When a launching carriage reaches the end of its rail it strikes a foam pad, and this part carries the blow to a crosshead held back by shock cords. The pad has an M12 stud 20 mm long. The crosshead is a 10 mm plate held by an M12 screw. The faces that they seat on are 760 mm apart. Measured from the pad's end, two plain bushes guide the part at 330 and 710 mm when it is at rest. The bushes sit in 22 mm holes and will be bored to suit, as will a friction brake just behind the second. The cords are anchored level with the first bush. It slides 318 mm, at up to 18 m/s, and carries up to 4.4 kN in compression, 3.6 kN of it at the crosshead. Dusty, outdoors; 60 a year.

This is a strut that has to be light, because the carriage must set it moving at once. Drawn tube, 18 mm outside with a 10 mm bore, weighs 31% less than solid bar and loses only 10% of its stiffness.

The worst case is full stroke, with 748 mm from the first bush to the crosshead. As the cords pull toward that bush, the tube acts as a pinned strut and would buckle at π² × 69,000 × 4,660 / 748² = 5.7 kN, against 4.4 kN at most.

The diameter also leaves almost 2 mm of bush wall in a 22 mm hole. The bore is just under the M12 tapping size, so both ends are tapped 24 mm deep with little drilling, and 3 mm of wall remains round the thread. The compressive stress there is 4,400 / 141 = 31 MPa. Bare aluminium would score in the brake, so the tube is hard anodised.

The part in CadQuery (millimetres):

```python
"""Plunger."""

import cadquery as cq

PITCH = {2.5: 0.45, 3: 0.5, 4: 0.7, 5: 0.8, 6: 1, 8: 1.25, 10: 1.5, 12: 1.75}
PLUNGER_D = 18
PLUNGER_BORE = 10
PLUNGER_TAP = 24
PLUNGER_S = 3095
PAD_L = 75
GUIDE_BAR_S = (3500, 3880)
GUIDE_BAR_T = (15, 12)
GUIDE_BUSH_FLANGE = 4
REBOUND_L = 40
CROSSHEAD_S = GUIDE_BAR_S[1] + GUIDE_BAR_T[1] / 2 + GUIDE_BUSH_FLANGE + REBOUND_L


def tube(outer, inner, length):
    """A plain tube or rod along z, from 0."""
    profile = cq.Workplane("XY").circle(outer / 2)
    if inner:
        profile = profile.circle(inner / 2)
    return profile.extrude(length)


PLUNGER_L = CROSSHEAD_S - PLUNGER_S - PAD_L

part = tube(PLUNGER_D, PLUNGER_BORE, PLUNGER_L)
for end in (">Z", "<Z"):
    part = part.faces(end).workplane().hole(12, PLUNGER_TAP)
    part = part.faces(end).workplane().hole(12 - PITCH[12], PLUNGER_TAP + 6)

result = part
```
